- Last wheel of a position drive: turns a potentiometer and two limit-switch cams, 2.26° per mm of actuator travel.
- Datum: the wheel's front face, distances measured backward, mm.
- Driving pinion: 12 teeth, module 0.6, 20°, shift +0.35; 22.8 away, present from 0 to 3.4. Ratio 64:12.
- Ahead on the axis: another gear's end, 8.8 across, 0.1 before the face. It must stay free.
- A fixed 3 mm pin reaches in to 5.8; it must not carry this wheel.
- Potentiometer shaft: 6 across with a flat 1.5 deep, enters from behind up to 8.8. It alone carries the wheel. Its fixed bush and nut, 11.5 across, reach in to 17.3.
- Cams: two, each 6.4 wide, from 5.8 to 18.6, with outer faces recessed 2.5 deep and 16.8 across. Each must be adjustable in angle.
- Wanted: 50,000 a year.

If both the pin and the potentiometer shaft guided this wheel, any misalignment would load the potentiometer. So the flatted bore grips the shaft, and the bore round the pin is 3.8 mm, 0.4 clear a side.

It is one acetal moulding: a 64-tooth wheel 2.5 mm thick, and a hub behind it. A shoulder 15.2 mm across ends inside the first cam's recess and sets the cams' position. Beyond it, 24 serrations on 14 mm hold both cams, each over 3.9 mm. One serration is 15°, which moves a limit by 15 / 2.26 = 6.6 mm. That is coarse, but a cam can't slip from its setting.

The inner hub lies 0.5 mm behind the wheel's face, so the gear ahead keeps its end play. A ring-shaped recess round it saves material and leaves walls of 1.3 and 1.8 mm. Behind the recess the walls aren't even with these: 3.3 to 5.5 mm stand round the potentiometer's shaft and shrink more, so the core for the flatted bore is finished to size after the first mouldings.

The model, in CadQuery:

```python
"""Cam wheel."""

import math
import cadquery as cq

SENSOR_WHEEL = (0.6, 64, -0.35)
BACKLASH = 0.06                         # off each gear's tooth
CAM_BOSS_Z = -27
SENSOR_PIN_D = 3
SENSOR_FACE = 2.5
SENSOR_STEP = 3.55
SENSOR_Z = -34.1
CAM_Z = -47
CAM_WIDTH = 6.4
CAM_RECESS = 2.5
CAM_SPLINES = 24
SPLINE_D = 14
tan = lambda degrees: math.tan(math.radians(degrees))


def polar(r, angle):
    return r * math.cos(math.radians(angle)), r * math.sin(math.radians(angle))


def turned(profile):
    """Revolves (radius, z) points about the z axis."""
    return cq.Workplane("XZ").polyline(profile).close().revolve(360, (0, 0, 0), (0, 1, 0))


def gear_outline(plane, gear):
    """Involute teeth of 20 degrees, laid out in arcs, with round roots; one tooth points along x."""
    module, teeth, shift = gear
    pitch = module * teeth / 2
    tip = pitch + module * (1 + shift)
    root, pressure = tip - 2.25 * module, math.radians(20)
    base, foot = pitch * math.cos(pressure), root + 0.25 * module
    middle = (foot + tip) / 2
    involute = lambda a: math.tan(a) - a
    half = (math.pi / 2 + 2 * shift * tan(20)) / teeth - BACKLASH / (2 * pitch) + involute(pressure)
    flank = lambda r: math.degrees(half - involute(math.acos(min(base / r, 1))))
    step = 360 / teeth
    outline = plane.moveTo(*polar(foot, -flank(foot)))
    for a in (k * step for k in range(teeth)):
        outline = (
            outline
            .threePointArc(polar(middle, a - flank(middle)), polar(tip, a - flank(tip)))
            .threePointArc(polar(tip, a), polar(tip, a + flank(tip)))
            .threePointArc(polar(middle, a + flank(middle)), polar(foot, a + flank(foot)))
            .threePointArc(polar(root, a + step / 2), polar(foot, a + step - flank(foot)))
        )
    return outline.close()


def spline_points(d):
    """Fine serrations on which the cams are set."""
    return [polar(d / 2 - 0.7 * (k % 4 > 1), (k - 0.5 + 0.2 * (-1) ** k) * 90 / CAM_SPLINES) for k in range(4 * CAM_SPLINES)]


CAM_WHEEL_Z, CAMS_END, CAM_PIN_END, POT_SHAFT_END = SENSOR_Z - 2 * SENSOR_STEP, CAM_Z - 2 * CAM_WIDTH, CAM_BOSS_Z - 20, -50
POT_SHAFT_D = 6
POT_FLAT = 1.5
HUB_SUNK = 0.5                          # the cam wheel's hub lies behind its face, so that the longest potentiometer shaft leaves the gear before it free
POT_INDEX = -22.5                       # degrees from the x axis, where the first cam's lobe points, to the flat: at half stroke the wiper is at the middle of its track


def pot_shaft(d, z0, z1, draft=0):
    """A round shaft with a flat, narrowing from z0 to z1 by the draft angle."""
    inset, flat = (z1 - z0) * tan(draft), d / 2 - POT_FLAT
    shaft = turned([(0, z0), (d / 2, z0), (d / 2 - inset, z1), (0, z1)])
    flatted = (
        cq.Workplane("XZ")
        .polyline([(-d, z0), (flat, z0), (flat - inset, z1), (-d, z1)])
        .close()
        .extrude(d, both=True)
        .rotate((0, 0, 0), (0, 0, 1), POT_INDEX)
    )
    return shaft.intersect(flatted)


def make_cam_wheel():
    """Carried by the potentiometer's shaft alone: its bore stands 0.4 clear of the cam pin. The wheel's front face lies at z = -41.2, and backward is -z."""
    hub_end = CAM_WHEEL_Z - HUB_SUNK
    face_end, post_end, spline_end = CAM_WHEEL_Z - SENSOR_FACE, CAM_Z - CAM_RECESS, CAMS_END + CAM_RECESS

    wheel = gear_outline(cq.Workplane("XY", origin=(0, 0, CAM_WHEEL_Z)), SENSOR_WHEEL).extrude(-SENSOR_FACE)

    post_r = (SPLINE_D + 1.2) / 2
    foot_r = post_r + (face_end - post_end) * tan(1)
    wheel = wheel.union(turned([(0, post_end), (post_r, post_end), (foot_r, face_end), (0, face_end)]))

    splines = (
        cq.Workplane("XY", origin=(0, 0, spline_end))
        .polyline(spline_points(SPLINE_D))
        .close()
        .extrude(post_end - spline_end)
    )
    wheel = wheel.union(splines)

    wheel = wheel.cut(turned([(0, CAM_WHEEL_Z), (0, hub_end), (3.2, hub_end), (3.3, CAM_Z), (5.8, CAM_Z), (5.9, CAM_WHEEL_Z)]))
    wheel = wheel.cut(pot_shaft(POT_SHAFT_D - 0.08, CAMS_END, POT_SHAFT_END))
    wheel = wheel.cut(pot_shaft(POT_SHAFT_D + 1, spline_end, spline_end + 1, 30))

    # A flat-bottomed hole with a lead-in.
    bore_r, lead, floor = (SENSOR_PIN_D + 0.8) / 2, 0.3, CAM_PIN_END - 1
    return wheel.cut(turned([(0, hub_end), (bore_r + lead, hub_end), (bore_r, hub_end - lead), (bore_r, floor), (0, floor)]))


result = make_cam_wheel()
```
